A pair of thrust bearings in a small screw drive has to be shut into its seat, and the same piece carries the rubber bumper that ends the table's travel. Measured along the screw from the bearings' outer face, the 17 mm seat runs on for 2 mm to the bracket's end, which has M3 threads at ±8.5 across and ±7.5 up from the axis; only the outer rings, 14 to 17 mm across, may be pressed, while the inner rings, 9.4 across, and the 8 mm screw turn freely. The bumper is a ring 14 x 9 and 10 long, with its free face 15 mm from the bearings, and the room is 24 wide, 17 below the axis and 14 above. The screw can pull the bearings outwards with 850 N; twenty pieces a year.

The spigot does the main job. It is 2.5 long in a 2 mm recess, so it meets the outer rings while the plate is still 0.5 mm off the bracket, and the screws' pull goes into the bearings. At 16.95 across it centres in the seat, and its 11 mm bore stays clear of inner rings and screw.

The plate is 4.5 thick. With the spigot and 8 mm of free bumper this makes the 15 mm asked for. The bumper is pressed into a seat 13.6 wide and 2 deep.

I keep the outline at 23 x 21 with R3 corners, which fits the room and leaves 1.3 mm outside the screw holes. Four M3 screws share 850 N at 213 N each.

Milled 6061-T6 suits twenty a year: the bumper's side is cut first, then the spigot. It is tumbled and black anodised.

CAD program (OpenSCAD, mm):

```openscad
// Bearing retainer.

$fn = 96;
eps = 0.01;

// The four places at plus and minus a and b.
function corners(a, b) = [[-a, -b], [a, -b], [a, b], [-a, b]];

CLEARANCE_M3 = 3.4;
LEAD_IN = 0.3;
BLOCK_TOP = 10.5;
BUMPER_SEAT = 2;
BUMPER_SEAT_D = 13.6;
RETAINER_W = 23;
RETAINER_T = 4.5;
RETAINER_R = 3;
RETAINER_BORE = 11;
SPIGOT_D = 16.95;
SPIGOT_L = 2.5;
RETAINER_SCREWS = corners(8.5, 7.5);

face = -SPIGOT_L - RETAINER_T;

module rounded_rectangle(w, h, r) {
    offset(r = r)
        square([w - 2 * r, h - 2 * r], center = true);
}

// A fitted bore with its lead-in, going up from z = 0.
module seat(d, deep) {
    translate([0, 0, -eps])
        cylinder(d = d, h = deep + eps);
    translate([0, 0, -eps])
        cylinder(r1 = d / 2 + LEAD_IN + eps, r2 = d / 2, h = LEAD_IN + eps);
}

// A spigot with a chamfered end, going up from z = 0.
module spigot(d, l) {
    rotate_extrude()
        polygon([
            [0, -eps],
            [d / 2, -eps],
            [d / 2, l - LEAD_IN],
            [d / 2 - LEAD_IN, l],
            [0, l]
        ]);
}

// Drawn with the outer face at z = 0 and the spigot upwards.
module retainer() {
    difference() {
        union() {
            linear_extrude(RETAINER_T)
                rounded_rectangle(RETAINER_W, 2 * BLOCK_TOP, RETAINER_R);
            translate([0, 0, RETAINER_T])
                spigot(SPIGOT_D, SPIGOT_L);
        }
        translate([0, 0, -eps])
            cylinder(d = RETAINER_BORE, h = RETAINER_T + SPIGOT_L + 2 * eps);
        seat(BUMPER_SEAT_D, BUMPER_SEAT);
        for (p = RETAINER_SCREWS)
            translate([p[0], p[1], -eps])
                cylinder(d = CLEARANCE_M3, h = RETAINER_T + 2 * eps);
    }
}

translate([face, 0, 0])
    rotate([90, 0, 90])
        retainer();
```
